- Carries two battery packs on top of a drone and closes the service opening beneath.
- Datum: centre of the deck's underside.
- It rests on six 3 mm spacers with M4 screws, at (±96, ±65) and (0, ±89). A foam seal inside them follows an opening of 168 x 154 mm.
- Each pack is 212 x 72 x 70 mm and 2 kg, lying along x and centred at y = ±62. It lies on a 5 mm foam pad, with 8 mm holes round the heads of the deck's screws, which are 2.2 mm high and must not touch the pack.
- Two straps, 22 mm wide and 1.5 mm thick, cross both packs at x = ±61 and must anchor here.
- A flight controller's top is 6 mm below the datum; don't touch it.
- Hard landings reach 3 g. Wet.
- 300 a year.

Sag over the opening is the thing to check. At 3 g the packs press with 118 N. Taken as a beam 192 mm long and 196 mm wide, a 1.5 mm aluminium sheet sees about 40 MPa and sags 2.9 mm, half the gap to the controller. So plain 6061-T6 sheet will do, cut on a laser and left flat, which also suits the seal.

The deck is 216 x 196 mm, just covering the packs' footprint. At each strap a tab 36 mm wide reaches 9 mm further, with a slot 3.2 mm wide that starts in line with the pack's side. The strap therefore pulls straight down, and 5.8 mm of metal remains outside the slot. The outline's corners are rounded by 4 mm.

The model, in build123d:

```python
"""Battery deck."""

from build123d import *

CLEAR = {3: 3.4, 4: 4.5}
PLATE = 1.5
PLATE_CORNER = 4
LID_SCREW_Y = 89
TOP_BAR_Y, CLAMP_X = 77, 96  # middles of four clamps under the drone's frame
CLAMP_BOLTS = 24
DECK_POST = (CLAMP_X, TOP_BAR_Y - CLAMP_BOLTS / 2)  # the deck's corner screws stand in line with the clamps' inner bolts
PACK = (212, 72, 70)
PACK_Y = 62
DECK_TAB = 9
STACK_Y = PACK_Y + PACK[1] / 2
STRAP_X = 61
STRAP_W = 22
STRAP_SLOT = 3.2


def grid(x, y):
    """Four points, one in each quarter."""
    return [(sx * x, sy * y) for sx in (1, -1) for sy in (1, -1)]


LID_SCREWS = [(0, s * LID_SCREW_Y) for s in (1, -1)]
DECK_HOLES = [*grid(*DECK_POST), *LID_SCREWS]

with BuildPart() as p:
    with BuildSketch() as s:
        Rectangle(PACK[0] + 4, 2 * STACK_Y)
        with GridLocations(2 * STRAP_X, 0, 2, 1):
            Rectangle(STRAP_W + 14, 2 * (STACK_Y + DECK_TAB))
        fillet(s.vertices(), PLATE_CORNER)
        with Locations(*grid(STRAP_X, STACK_Y + STRAP_SLOT / 2)):
            SlotCenterToCenter(STRAP_W + 1, STRAP_SLOT, mode=Mode.SUBTRACT)
        with Locations(*DECK_HOLES):
            Circle(CLEAR[4] / 2, mode=Mode.SUBTRACT)
    extrude(amount=PLATE)

result = p.part
```
